Eight contact springs in an RJ45 jack must be held at 1.02 mm pitch, for soldering and for the plug. Design their carrier. Datum: its front face, on the port's centre line in X and 0.575 mm above it in Y; Y up, Z rearward.

- Tails, 0.45 wide x 0.46 mm, pass through rearward in alternation at Y 5.2 and Y 7.74; pin 1, at X +3.57, is at Y 7.74. Small barbs bite 1 mm in.
- The springs' free tips return to Z -0.4, undersides at Y 1.12 when free. They must rest 0.2 mm higher, and stay apart while a plug lifts them by up to 1.4 mm.
- Jack pocket: 10.0 x 17.8 mm centred on Y 0, 3.0 mm deep, closed by a circuit board. Its side walls have undercuts to X ±5.6, Y -2.6 to -0.2, ending at Z 1.6. In front, a space 8.9 mm wide, Y 0.2 to 3.5, reaches Z -2.1.

It must stay in the pocket until soldered. 960,000 a year.

Soldering heat and fine detail point to moulded PBT-GF30 V0. The plate is 9.8 x 17.6 x 2.9 mm, 0.1 mm shallower than its pocket.

The tails' holes are 0.03 mm tighter than the tails, and funnels 0.39 mm deep lead them in. Two staggered rows leave 1.6 mm of plastic between neighbours in a row.

A comb stands out in front. Its floor at Y 1.32 holds the tips 0.2 mm up, so they start loaded, and a ramp leads them on. The fins rise 2.1 mm above the floor, so tips lifted 1.4 mm are still between them. Fins have to be 0.44 mm thin to leave 0.58 mm slots for the legs, so I keep them 1 mm long to fill in the mould.

Two arms, freed by slits, latch the insert. Each is 7 mm long and 0.8 mm thick, with a hook that bends it 0.35 mm on the way in: 1.5 x 0.8 x 0.35 / 6² = 1.2 % strain.

The part in CadQuery (millimetres):

```python
"""Spring insert. Latches into the jack's back, grips the springs' tails in two staggered rows, and guides their tips in a comb."""

import cadquery as cq

PLAY = 0.1
BARB_LAND = 0.3
PINS, PIN_PITCH = 8, 1.02
SPRING_T = 0.46
SPRING_W = 0.45
SPRING_Y = 5.2
SPRING_R = 2 * SPRING_T
BOW_R = SPRING_R + SPRING_T / 2
LEG_DROP = 1.55
KNEE_Y = SPRING_Y - 2 * BOW_R
CROWN_Y = KNEE_Y - LEG_DROP
JOG = 2.54
LEAD_IN = 0.45
PRELOAD = 0.2  # the springs are drawn free; the comb's floor holds their tips up by this
COMB_Y = CROWN_Y - SPRING_T / 2 + PRELOAD
COMB_L, COMB_H, COMB_FLOOR = 1.6, 2.1, 1  # the tips rise 1.4 at most, so they stay between the fins
FIN_T, FIN_L = 0.44, 1  # fins this thin fill only when short
INSERT_W = 9.8
INSERT_H = 17.6
INSERT_L = 2.9
INSERT_Y = 0.1
LATCH_T, LATCH_L, LATCH_SLIT = 0.8, 7, 0.7  # the insert's two arms
LATCH_W, LATCH_Y, LATCH_Z, LATCH_BARB = 2, -1.4, 1.5, 0.35  # and the hooks at their ends
TIGHT = 0.03


def spread(count, pitch):
    return [(i - (count - 1) / 2) * pitch for i in range(count)]


PIN_XS = spread(PINS, -PIN_PITCH)  # pin 1 first; odd pins have the jogged spring
TAILS = [(x, SPRING_Y + pin % 2 * JOG) for pin, x in enumerate(PIN_XS, 1)]

side, tip = INSERT_W / 2, INSERT_W / 2 + PLAY + LATCH_BARB
hole, under = (SPRING_W - TIGHT, SPRING_T - TIGHT), COMB_Y - COMB_FLOOR
arm_end = LATCH_Y + LATCH_W / 2

body = cq.Workplane("XY").center(0, INSERT_Y).rect(INSERT_W, INSERT_H).extrude(INSERT_L)
tails = cq.Workplane("XY").pushPoints(TAILS).rect(*hole).extrude(INSERT_L)

# slits free the arms
slits = (
    cq.Workplane("XY")
    .center(0, arm_end - LATCH_L)
    .rarray(INSERT_W - 2 * LATCH_T - LATCH_SLIT, 1, 2, 1)
    .rect(LATCH_SLIT, LATCH_L + LATCH_SLIT, centered=(True, False))
    .extrude(INSERT_L)
)
gaps = (
    cq.Workplane("XY")
    .center(0, arm_end)
    .rarray(INSERT_W, 1, 2, 1)
    .rect(2 * LATCH_T, LATCH_SLIT, centered=(True, False))
    .extrude(INSERT_L)
)

# funnels
funnels = (
    cq.Workplane("XY")
    .pushPoints(TAILS)
    .rect(hole[0] + LEAD_IN, hole[1] + LEAD_IN)
    .extrude(LEAD_IN, taper=30)
)

hook = (
    cq.Workplane("XZ", origin=(0, LATCH_Y, 0))
    .polyline([(side, 0), (tip, LATCH_Z - BARB_LAND), (tip, LATCH_Z), (side, LATCH_Z)])
    .close()
    .extrude(LATCH_W / 2, both=True)
)

# the comb's floor, with a ramp for the tips
floor = (
    cq.Workplane("YZ")
    .polyline([(under, 0), (under, -COMB_L), (COMB_Y - LEAD_IN, -COMB_L), (COMB_Y, LEAD_IN - COMB_L), (COMB_Y, 0)])
    .close()
    .extrude((PINS * PIN_PITCH + FIN_T) / 2, both=True)
)
fins = (
    cq.Workplane("XY")
    .center(0, under)
    .rarray(PIN_PITCH, 1, PINS + 1, 1)
    .rect(FIN_T, COMB_FLOOR + COMB_H, centered=(True, False))
    .extrude(-FIN_L)
)

result = (
    body.cut(tails)
    .cut(slits)
    .cut(gaps)
    .cut(funnels)
    .union(hook)
    .union(hook.mirror("YZ"))
    .union(floor)
    .union(fins)
)
```
